- Running surface for the seals between a vacuum pump's gas space and its oil sump. It turns with the shaft at 2,930 rpm.
- Shaft: ground journal, 40 k6. The part slides on past an M40 thread.
- Axial datum: the end toward the rotor. The part is clamped between the rotor side and a 40 x 50 shim ring, with 45 mm nominally between them.
- Around it, from the datum: a labyrinth at about 3 to 16 mm, a drained space centred on 20 to 21 mm, and a PTFE lip seal for a 50 mm shaft at about 28 to 37 mm.
- The sump holds air at up to 1.25 bar against vacuum. Nothing may creep along the journal.
- Oil that weeps under the lip must leave in the drained space.
- Oil to 90 °C.
- 1,600 a year.

A lip rubbing at π × 0.05 × 48.8 = 7.7 m/s would groove soft steel, so I use C45, turned from tube, induction hardened under the lip and ground. The sleeve is 50 mm outside and 45 mm long, with a 40.05 mm bore that slides on.

Two round grooves at 18 and 21 mm leave a ridge 1 mm wide between them. Oil creeping toward the vacuum reaches the ridge and is thrown off into the drained space, short of the labyrinth.

To stop leakage along the journal, the outer end has an open recess of 43.1 mm for an O-ring of 2 mm cord, squeezed about 23%. The ring goes on after the sleeve, so it isn't dragged along inside the bore, and the shim then shuts the recess. A taper 3 mm long on the same end leads the sleeve through the lip. The ends are ground too, because they carry the clamping.

The model, in OpenSCAD:

```openscad
// Seal sleeve.

$fn = 180;

LEAD_IN = 1;
LEAD_ANGLE = 30;
SLIP = 0.05;  // clearance on a diameter
GROOVE = [2.7, 1.55];  // width and depth for the 2 mm cord
JOURNAL = 40;
SLEEVE_OD = 50;
SLEEVE_L = 45;
SLEEVE_RECESS_AT = SLEEVE_L - LEAD_IN - GROOVE[0];
THROWERS_AT = [18, 21];
THROWER_R = 1;
SHOULDER_R = 0.5;

// Its O-ring goes on after it, over a thimble, into the open recess at its outer end; the shim shuts the recess.
module seal_sleeve() {
    bore = (JOURNAL + SLIP) / 2;
    out = SLEEVE_OD / 2;
    recess = JOURNAL + 2 * GROOVE[1];
    edge = LEAD_IN / 2;

    rotate_extrude()
        difference() {
            polygon(concat(
                [
                    [bore, edge],
                    [bore + edge, 0],
                    [out - edge, 0],
                    [out, edge],
                    [out, SLEEVE_L - 3 * LEAD_IN],
                    [out - LEAD_IN, SLEEVE_L],
                    [recess / 2 + LEAD_IN * tan(LEAD_ANGLE), SLEEVE_L],
                    [recess / 2, SLEEVE_L - LEAD_IN]
                ],
                [for (a = [0 : -7.5 : -90])
                    [recess / 2 - SHOULDER_R + SHOULDER_R * cos(a),
                     SLEEVE_RECESS_AT + SHOULDER_R + SHOULDER_R * sin(a)]],
                [[bore, SLEEVE_RECESS_AT]]
            ));
            // the ridge between two grooves throws creeping oil off into the drained room before the labyrinth
            for (z = THROWERS_AT)
                translate([out, z])
                    circle(r = THROWER_R, $fn = 96);
        }
}

seal_sleeve();
```
